- Base of a cargo-strap ratchet buckle: carries the spool, guides the holding pawl, passes the pull to the tail's anchor bolt. 100,000 a year; rain, salt, grit.
- Datum: spool axis and mid-plane; y rearward, z up.
- Spool: 26 mm round. Strap: 50 mm wide.
- Anchor: M12 bolt at y 95, z -9, with a 51.6 mm long tube on it inside the frame.
- Ratchet wheels: tip radius 27.1, from 29.25 mm off the mid-plane outward.
- Holding pawl: 4 mm plate sliding radially, 6° below y. Ears reach from 22 to 46 mm and retreat 9. Its 6 x 4 mm tail needs a guide and a spring seat at 66. Two 5 mm dimples, 1.5 mm high on its upper face at 39 mm, keep it centred between the frame's sides; it goes in from the side, 2.2 mm forward of its working place.
- Drive pawl in the handle: 3 mm plate, tips at radius 22.5, liftable by 9. It lies at 22° with the handle shut. The frame must latch it there, stop it after 130° and hold it, clear of the teeth, at 170°.
- Handle's 10 mm cross pin rests at y 62, z 11.
- Pull: 25 kN working, 50 kN without breaking; 525 Nm through the holding pawl.

Everything here has to stay in line across two sides, so I fold one channel from 3 mm C45 in a progressive die, then harden it to about 38 HRC and plate it. The walls stand 52 mm apart, for the strap and the tube.

The weakest mean section is beside the 12.5 mm bolt holes: 50 kN over four webs of 8.75 x 3 mm, or 476 MPa. The pawl slots are 4.6 mm high and have round ends, because a square corner there would start a crack. A small notch above each slot lets the pawl's dimples in.

The wall's edge steers the drive pawl. It has a latch notch at 22°, a low rim of 21.5 mm radius, a step up to 30 mm that ends the stroke, and a rest at 28 mm, 0.9 mm above the teeth. The flat top at z 6 stops the cross pin.

A tab bent up from the floor seats the spring; its 7 x 5 mm hole guides the tail. Inside bend radii are 4.5 mm, with reliefs at the ends.

The part in CadQuery (millimetres):

```python
"""Frame."""

from math import acos, atan2, cos, degrees, radians, sin, tan
import cadquery as cq

T, BEND_R = 3, 4.5  # strip of frame, arms and drive pawl, and its inside bend radius
PLAY = 0.3  # each side of a pawl in its slot, and of the spool in its holes
SLOT_R, CORNER_R, EDGE_R = 1, 1.5, 0.6
SPOOL_D = 26
BORE_D = SPOOL_D + 2 * PLAY
WALL_IN = 26  # 52 between the walls, for 50 mm webbing
AXIS_Z, NOSE_Y, NOSE_R, WALL_TOP = 32, -4.5, 29, 6
RIM_LOW, RIM_HIGH, RIM_NOTCH, NOTCH_W, LOCK_R = 21.5, 30, 28, 4, 27
STROKE, RELEASE = 130, 170  # handle angles: at the stroke stop, and released
FLOOR_FRONT, FLOOR_REAR, FLOOR_HOLE_Y, FLOOR_HOLE_D = 29, 68, 39, 10
KNEE_Z = T + BEND_R - AXIS_Z
RELIEF_W, RELIEF_Z = 4, KNEE_Z + T / 2
BOLT_Y, BOLT_Z, BOLT_HOLE_D, BOSS_R = 95, -9, 12.5, 15  # for an M12 bolt
SLOT_FRONT, SLOT_REAR = 18.5, 56.5  # the holding pawl's slot has round ends, against cracks
TAB_AT, TAB_W, TAB_TOP = 66, 18, 5.5  # spring seat
TAB_PLAY = 0.5  # each side of the pawl's tail, so that its square corners clear the hole's round ones
HOLD_T = 4
HOLD_ANGLE = -6
TAIL_W = 6
DIMPLE_H = 1.5
HOLD_DIMPLE_D = 5
HOLD_DIMPLE_Y = 39
ENTRY = 2.2  # the pawl is this far forward while it slides into the frame
DRIVE_ANGLE = 22


def polar(radius, angle):
    return radius * cos(radians(angle)), radius * sin(radians(angle))


def turned(along, across, angle):
    c, s = polar(1, angle)
    return along * c - across * s, along * s + across * c


def touch(point, centre, radius, side):
    """Where a line from the point touches a circle; side 1 is counterclockwise of the point."""
    out = cq.Vector(point) - cq.Vector(centre)
    y, z = polar(radius, degrees(atan2(out.y, out.x) + side * acos(radius / out.Length)))
    return centre[0] + y, centre[1] + z


def near(face, *points):
    """The corners of a face that lie nearest to the points."""
    return [min(face.Vertices(), key=lambda v: (v.Center() - cq.Vector(p)).Length) for p in points]


def wall_outline():
    stop, notch = DRIVE_ANGLE + STROKE, DRIVE_ANGLE + RELEASE
    lock = [turned(y, z, DRIVE_ANGLE) for y, z in ((LOCK_R, PLAY), (RIM_LOW, PLAY), (RIM_LOW, -T - PLAY))]
    shoulder = (lock[2][0] + (WALL_TOP - lock[2][1]) / tan(radians(DRIVE_ANGLE)), WALL_TOP)
    ramp, step, crest = touch(lock[0], (0, 0), RIM_LOW, 1), polar(RIM_LOW, stop), polar(RIM_HIGH, stop)
    rest = [turned(y, z, notch) for y, z in (((RIM_HIGH**2 - NOTCH_W**2) ** 0.5, -NOTCH_W), (RIM_NOTCH, -NOTCH_W), (RIM_NOTCH, 0), (NOSE_R - NOSE_Y, 0))]
    chin = (NOSE_Y + (NOSE_R**2 - RELIEF_Z**2) ** 0.5, RELIEF_Z)
    relief_end = (FLOOR_REAR + 2 * RELIEF_W, RELIEF_Z)
    heel = touch(relief_end, (BOLT_Y, BOLT_Z), BOSS_R, 1)
    wire = (
        cq.Workplane("XY")
        .moveTo(BOLT_Y, WALL_TOP)
        .lineTo(*shoulder)
        .lineTo(*lock[2])  # notch and ramp that lock the handle shut
        .lineTo(*lock[1])
        .lineTo(*lock[0])
        .lineTo(*ramp)
        .radiusArc(step, -RIM_LOW)
        .lineTo(*crest)  # stroke stop
        .radiusArc(rest[0], -RIM_HIGH)
        .lineTo(*rest[1])  # release notch
        .lineTo(*rest[2])
        .lineTo(*rest[3])
        .threePointArc((NOSE_Y, -NOSE_R), chin)
        .lineTo(FLOOR_FRONT - CORNER_R, RELIEF_Z)
        .radiusArc((FLOOR_FRONT, RELIEF_Z - CORNER_R), CORNER_R)
        .lineTo(FLOOR_REAR, KNEE_Z)
        .radiusArc((FLOOR_REAR + CORNER_R, RELIEF_Z), CORNER_R)
        .lineTo(*relief_end)
        .lineTo(*heel)
        .threePointArc((BOLT_Y + BOSS_R, BOLT_Z), (BOLT_Y, WALL_TOP))
        .close()
        .val()
    )
    face = cq.Face.makeFromWires(wire)
    face = face.fillet2D(EDGE_R, near(face, lock[0], crest, *rest))
    face = face.fillet2D(CORNER_R, near(face, *lock[1:], step))
    face = face.fillet2D(BEND_R, near(face, shoulder, chin, relief_end))
    return cq.Sketch().face(face.outerWire())


TAB_BEND = 90 + HOLD_ANGLE
TAB_ROOT = (TAB_AT - BEND_R - KNEE_Z * sin(radians(HOLD_ANGLE))) / cos(radians(HOLD_ANGLE))
TAB_FOOT = turned(TAB_ROOT, KNEE_Z, -HOLD_ANGLE)[1]

wall_plane = cq.Workplane("YZ", origin=(WALL_IN, 0, 0))
pawl_slot = (
    wall_plane.moveTo((SLOT_FRONT + SLOT_REAR) / 2, -HOLD_T / 2)
    .slot2D(SLOT_REAR - SLOT_FRONT, HOLD_T + 2 * PLAY)
    .extrude(T)
)
dimple_slot = (  # lets the pawl's dimples in
    cq.Workplane("YZ", origin=(WALL_IN, 0, 0))
    .moveTo(HOLD_DIMPLE_Y - ENTRY, 0)
    .rect(HOLD_DIMPLE_D + 2 * PLAY, 2 * (DIMPLE_H + PLAY))
    .extrude(T)
    .edges("|X")
    .fillet(SLOT_R)
)
wall = (
    cq.Workplane("YZ", origin=(WALL_IN, 0, 0))
    .placeSketch(wall_outline())
    .extrude(T)
    .moveTo(0, 0)
    .circle(BORE_D / 2)
    .moveTo(BOLT_Y, BOLT_Z)
    .circle(BOLT_HOLE_D / 2)
    .cutBlind(T)
    .cut(pawl_slot.rotate((0, 0, 0), (1, 0, 0), HOLD_ANGLE))
    .cut(dimple_slot.rotate((0, 0, 0), (1, 0, 0), HOLD_ANGLE))
)
wall_bend = (
    cq.Workplane("XY", origin=(WALL_IN - BEND_R, 0, KNEE_Z))
    .moveTo(BEND_R + T / 2, (FLOOR_FRONT + FLOOR_REAR) / 2)
    .rect(T, FLOOR_REAR - FLOOR_FRONT)
    .revolve(90, (0, 0, 0), (0, 1, 0))
)
side = wall.union(wall_bend)

floor = (
    cq.Workplane("XY", origin=(0, 0, -AXIS_Z))
    .moveTo(0, (FLOOR_FRONT + FLOOR_REAR) / 2)
    .rect(2 * (WALL_IN - BEND_R), FLOOR_REAR - FLOOR_FRONT)
    .extrude(T)
    .moveTo(0, FLOOR_HOLE_Y)
    .circle(FLOOR_HOLE_D / 2)
    .cutBlind(T)
    .moveTo(0, FLOOR_REAR)
    .rect(TAB_W + RELIEF_W, 2 * (FLOOR_REAR - TAB_ROOT))
    .cutBlind(T)
    .pushPoints([(-(TAB_W + RELIEF_W) / 2, FLOOR_REAR), ((TAB_W + RELIEF_W) / 2, FLOOR_REAR)])
    .slot2D(2 * (FLOOR_REAR - TAB_ROOT + RELIEF_W), RELIEF_W, 90)
    .cutBlind(T)
)

tab_bend = (
    cq.Workplane("XZ", origin=(0, TAB_ROOT, KNEE_Z))
    .moveTo(0, -BEND_R - T / 2)
    .rect(TAB_W, T)
    .revolve(TAB_BEND, (0, 0, 0), (1, 0, 0))
)
tail_hole = (
    cq.Workplane("XZ", origin=(0, TAB_AT, 0))
    .moveTo(0, -HOLD_T / 2)
    .rect(TAIL_W + 2 * TAB_PLAY, HOLD_T + 2 * TAB_PLAY)
    .extrude(-T)
    .edges("|Y")
    .fillet(SLOT_R)
)
tab = (
    cq.Workplane("XZ", origin=(0, TAB_AT, 0))
    .moveTo(0, (TAB_FOOT + TAB_TOP) / 2)
    .rect(TAB_W, TAB_TOP - TAB_FOOT)
    .extrude(-T)
    .edges("|Y")
    .edges(">Z")
    .fillet(T)
    .cut(tail_hole)
    .rotate((0, 0, 0), (1, 0, 0), HOLD_ANGLE)
)

result = floor.union(side).union(side.mirror("YZ")).union(tab_bend).union(tab)
```
